A wheeled robot base has two cross beams, each carrying a pair of wheels and held by one level pin under the frame. This part joins the pin to the frame, one at each end of the pin. Take the pin's axis as datum.

- Frame: two parallel steel tubes, 40 mm square, inner faces 258 mm apart, placed evenly about the pin. Their tops are 73.5 mm above the axis.
- Pin: 20 mm. It must run true through both parts of a pair.
- The beam with its bushes is 114 mm wide between the pair and rocks 0.7° each way.
- A motor passes 28 mm below the axis.
- Load on each part: up to 3.9 kN upward from the pin, and up to 1.2 kN along it.
- 120 a year.

The part has to bridge two tubes and reach down to a pin between them, so a flat plate across the gap does both. I cut it by laser from 10 mm S235, which welds to the frame. The ends are 40 mm high and meet the full side of each tube.

From there the plate narrows to a foot with corners rounded at 22 mm, which clears the motor by at least 6 mm and leaves 12 mm of steel under the pin. The upward load is light: 3,900 / (20 × 10) = 20 MPa in the eye. The push along the pin sets the thickness. Over 258 mm it bends the plate with 77 N m, and at the eye, where 75 mm of height remain, that is about 62 MPa.

Welding pulls the plates out of line, and an eye cut at the full 20 mm would leave no metal to true it with. So I cut the eye at 18 mm; that leaves 1 mm a side, and the welded pair is then bored in line and reamed to 20 mm.

The part in CadQuery (millimetres):

```python
"""Hanger."""

import cadquery as cq

SKIRT_TOP = 240
SKIN = 2
FRAME_TOP = SKIRT_TOP - SKIN
TUBE = 40
RAIL_X = 149
CROSS_L = 2 * RAIL_X - TUBE
WHEEL_R = 101.5
GEARBOX = 90
BEAM_T = 36
BEAM_LOW = WHEEL_R + GEARBOX / 2
PIVOT_Z = BEAM_LOW + BEAM_T / 2
PIVOT_D = 20
EYE_CUT = PIVOT_D - 2  # the welded pair is bored in line and reamed to PIVOT_D
HANGER_T = 10
HANGER_R = 22


def make_hanger():
    top, cheek = FRAME_TOP - PIVOT_Z, 1.5 * HANGER_R
    return (
        cq.Workplane("XY")
        .polyline([
            (-cheek, -HANGER_R),
            (cheek, -HANGER_R),
            (CROSS_L / 2, top - TUBE),
            (CROSS_L / 2, top),
            (-CROSS_L / 2, top),
            (-CROSS_L / 2, top - TUBE),
        ])
        .close()
        .extrude(HANGER_T)
        .edges("|Z")
        .edges("<Y")
        .fillet(HANGER_R)
        .faces(">Z")
        .workplane(origin=(0, 0, 0))
        .hole(EYE_CUT)
    )


result = make_hanger()
```
